Between a lift's slider and the camera shelf bolted in front of it sits this part, one on each of ten robots a year. The slider ends in an upright face 23 mm wide and 90 mm high. Its centre is the datum, and M5 threads lie 20 mm above and below it. The shelf's back is a flat steel plate 3 mm thick, 124 mm square, with M8 clearance holes 41 mm to each side and 41 mm up and down; its bolts go in from the front, with no nut to hold behind. Shelf and camera weigh 5.3 kg, with their centre about 110 mm in front of the slider's face, and bumps may treble that. Behind the shelf there are 11 mm between the slider's face and the mast's front. The greenhouse air is damp.

With no nuts, the part must carry the M8 threads itself, and that fixes its thickness. At 8 mm, 6061 plate gives one diameter of thread.

Bending is small. The load makes 52 N x 0.11 m = 5.7 N m, or 70 N on each pair of bolts 82 mm apart. Over 21 mm to the slider's screws that gives about 1.5 MPa, and under 5 MPa in a bump.

The outline is a 100 mm square with 3 mm corners, cut by laser. That leaves 9 mm from each bolt's centre to the edge. The holes are then drilled and tapped, because a laser-cut edge is a poor start for a thread. The two M5 holes are countersunk, so their heads lie below the face and the shelf's plate rests flat on it.

CAD program (FreeCAD, mm):

```python
"""Table, drawn lying down: the origin is the centre of the slider's face, y points up and z forward to the shelf."""

import FreeCAD as App
import Part
from FreeCAD import Vector

SIDES = (-1, 1)
CLEARANCE = {3: 3.4, 4: 4.5, 5: 5.5, 6: 6.6, 8: 9}
COUNTERSINK = {3: 6.8, 4: 9.1, 5: 11.3}  # for ISO 10642 heads
TONGUE_SCREW_Z = 20
TABLE = (100, 8)
SHELF_BOLT = 41


def tapped(x, y, d):
    return Part.makeCylinder(d / 2, TABLE[1] + 1, Vector(x, y, -0.5))


def clear(x, y, screw):
    r, sink = CLEARANCE[screw] / 2, COUNTERSINK[screw] / 2
    hole = Part.makeCylinder(r, TABLE[1] + 1, Vector(x, y, -0.5))
    head = Part.makeCone(r, sink, sink - r, Vector(x, y, TABLE[1] - (sink - r)))
    return [hole, head]


SHELF_BOLTS = [(sx * SHELF_BOLT, sy * SHELF_BOLT) for sx in SIDES for sy in SIDES]
TABLE_HOLES = [tapped(x, y, 8) for x, y in SHELF_BOLTS]
for s in SIDES:
    TABLE_HOLES += clear(0, s * TONGUE_SCREW_Z, 5)

table = Part.makeBox(TABLE[0], TABLE[0], TABLE[1], Vector(-TABLE[0] / 2, -TABLE[0] / 2, 0))
corners = [e for e in table.Edges if e.BoundBox.ZLength > TABLE[1] / 2]
table = table.makeFillet(3, corners)
for hole in TABLE_HOLES:
    table = table.cut(hole)

result = table
Part.show(result)
```
